Closing the free end of a chrome-plated shower arm, this part is in plain view above head height and must feel smooth to the hand. It fits a brass tube 26 mm outside, bored to 23.4 mm for 4.5 mm from its end face with a 0.4 mm chamfer at the mouth, and has to stay watertight at a 16 bar test with water of up to 70 C; 50,000 a year are wanted.

At 16 bar the water pushes on the 23.4 mm bore with 1.6 × 430 = 688 N. A plain disc on the tube's end would have only the narrow rim to hold it, so the cap gets a shank.

The shank is 23.3 mm across, which leaves 0.05 mm a side for silver brazing, and 4 mm long, so it stops short of the bore's end. Less its lead-in chamfer and the tube's, it offers about 249 mm² of joint, loaded in shear to only 2.8 MPa.

A flange 26 mm across and 1 mm thick sits on the tube's end, sets the depth and comes flush with the outside for polishing. Its front edge is rounded to 0.8 mm for the hand.

The cap is turned from CW617N brass bar, parted off and faced, then chromed together with the tube.

The model, in OpenSCAD:

```openscad
// End cap. A stepped disc; z = 0 lies on the tube's end.

$fn = 96;

ARM_D = 26;
SEAT_D = 23.4;  // bored in both ends of the tube
BRAZE_GAP = 0.05;
EDGE_BREAK = 0.2;
CAP_EDGE_R = 0.8;
CAP_FLANGE = 1;
CAP_LAP = 4;
LAP_D = SEAT_D - 2 * BRAZE_GAP;

// Corners of a turned piece's half section, each given as [diameter, place on the axis].
function section(corners) = [for (c = corners) [c[0] / 2, c[1]]];

module cap() {
    rotate_extrude()
        polygon(section([
            [0, -CAP_LAP],
            [LAP_D - 2 * EDGE_BREAK, -CAP_LAP],
            [LAP_D, EDGE_BREAK - CAP_LAP],
            [LAP_D, 0],
            [ARM_D, 0],
            // rounded rim of the flange
            for (a = [0 : 360 / $fn : 90])
                [ARM_D - 2 * CAP_EDGE_R * (1 - cos(a)),
                 CAP_FLANGE - CAP_EDGE_R * (1 - sin(a))],
            [0, CAP_FLANGE]
        ]));
}

cap();
```
